Wires that climb through the middle of a robot's base joint need shielding from the reducer's hollow shaft, which spins round them at up to 3,800 rpm. The part is carried by the turning head, in a 34 mm H7 bore through an 11 mm thick floor, and may not stand above that floor. Below the floor it passes the shaft's 36 mm bore. It must reach a fixed plate whose top is 103 mm below the floor's upper face and which has a 37 mm hole. The head turns 170° each way, and the bundle twists and slides inside. Plugs are threaded through one by one, so the way should be as wide as possible. Quantity: 3,000 a year.

The only loads are rubbing wires and the fit in the floor, so the wall can be thin. I turn it from 6061-T6 tube, 104 mm long, so that its lower end enters the plate's hole by 1 mm. That leaves 1.7 mm of air round it, which a single wire could enter, but the bundle in its braid can't.

The bore is 31 mm. The body is 33.6 mm outside, which leaves a 1.3 mm wall and 1.2 mm of air to the spinning shaft.

Only a 7 mm band near the top is larger, at 34.05 mm. It presses into the 34 mm bore with 0.05 mm of grip and needs no screws or glue. The last millimetre above the band tapers back to 33.6 mm, so the tube finds the bore before it starts to press. Both ends of the bore are chamfered 0.3 mm, because the bundle bends over them at every turn.

CAD program (build123d, mm):

```python
"""J1 guide tube."""

from build123d import *

TURN_TUBE = (34, 31, 104)


def tube_profile(outside, bore, length):
    """A guide tube along z: its lower end is z = 0, and its top lies flush with the floor's upper face.

    It is pressed in from below, top first; below the seat it is slimmer, to clear the spinning shaft.
    """
    seat, r = outside / 2 + 0.025, outside / 2 - 0.2
    return [(r - 0.3, 0), (r, 0.3), (r, length - 9), (seat, length - 8), (seat, length - 1), (r, length)], [(bore / 2 + 0.3, length), (bore / 2, length - 0.3), (bore / 2, 0.3), (bore / 2 + 0.3, 0)]


size = TURN_TUBE

with BuildPart() as tube:
    with BuildSketch(Plane.XZ):
        Polygon(*sum(tube_profile(*size), []), align=None)
    revolve(axis=Axis.Z)

result = tube.part
```
